When a drive tray's latch lets go, its handle should swing out by itself and, once the tray is free of its bay, stay against its stop at 52°. The spring for this sits round the handle's 2 mm pin, in a space 2.2 mm high and 5.6 mm wide. Seen along the pin, with the tray's front downward, it can push on a fixed post whose face is 2.5 mm above the pin's axis and spans 6.6 to 9.3 mm to the right of it. On the handle it can push on a flat face 2.5 mm from the axis, on the opposite side when the handle is shut. The handle swings level, so only friction resists; about 1 N·mm should remain when it is open. The design life is 500 swaps, and 300,000 springs are used a year.

A torsion spring round the pin needs no room of its own beyond the 2.2 mm. It is coiled automatically from 0.35 mm stainless 301 wire, with a mean diameter of 3 mm, which leaves 0.3 mm round the pin.

About 4.3 turns stack to 1.9 mm. The legs bend too, and count as (8.6 + 3.4) / (3π × 3) = 0.42 turn more. The rate is thus 190,000 × 0.35⁴ / (64 × 3 × 4.72) = 3.1 N·mm per radian. Fitted with 25° of preload, the spring gives 1.4 N·mm when the handle is open and 4.2 N·mm when it is shut. The wire then bears about 1,100 MPa at the inside of the coil, where its curvature adds a tenth, which hard-drawn spring wire of this size can take for 500 swaps.

Both legs are straight, so they need no forming after coiling. The long one, 8.6 mm, reaches the post; the short one, 3.4 mm, lies on the handle's face. The shape drawn is the fitted one, with the handle open.

The part in FreeCAD (millimetres):

```python
"""Lever spring. The leg on the post lies along +x at z = 0, and the coil hangs below it."""

from math import asin, degrees
import FreeCAD as App
import Part
from FreeCAD import Vector

FRONT = -15.3
POST_Y = -9
PIVOT = (-31, -11.5)
OPEN = 52
FACE = FRONT - PIVOT[1]
PLATE_T = 1.3
COIL_D = 3
COIL_WIRE = 0.35
COIL_PITCH = 0.37
COIL_TURNS = 4
LEGS = (3.4, 8.6)
LEVER_LEG = -OPEN - degrees(asin((-FACE - PLATE_T - (COIL_D + COIL_WIRE) / 2) / LEGS[0]))
POST_LEG = degrees(asin((POST_Y - PIVOT[1] - (COIL_D + COIL_WIRE) / 2) / LEGS[1]))
COIL_ANGLE = 360 * COIL_TURNS + LEVER_LEG - POST_LEG + 180
COIL_H = COIL_PITCH * COIL_ANGLE / 360

coil = Part.makeHelix(COIL_PITCH, COIL_H, COIL_D / 2, 0, True)
coil.rotate(Vector(0, 0, 0), Vector(1, 0, 0), 180)
coil.rotate(Vector(0, 0, 0), Vector(0, 0, 1), 90)

path = coil.Edges[0]
start = path.FirstParameter
profile = Part.Circle(path.valueAt(start), path.tangentAt(start), COIL_WIRE / 2)
spring = coil.makePipeShell([Part.Wire(profile.toShape())], True, True)

ends = sorted(
    (f for f in spring.Faces if isinstance(f.Surface, Part.Plane)),
    key=lambda f: f.CenterOfMass.z,
)
for end, length in zip(ends, LEGS):
    normal = end.normalAt(0, 0)
    direction = Vector(normal.x, normal.y, 0).normalize()
    spring = spring.fuse(end.extrude(direction * length))

result = spring
Part.show(result)
```
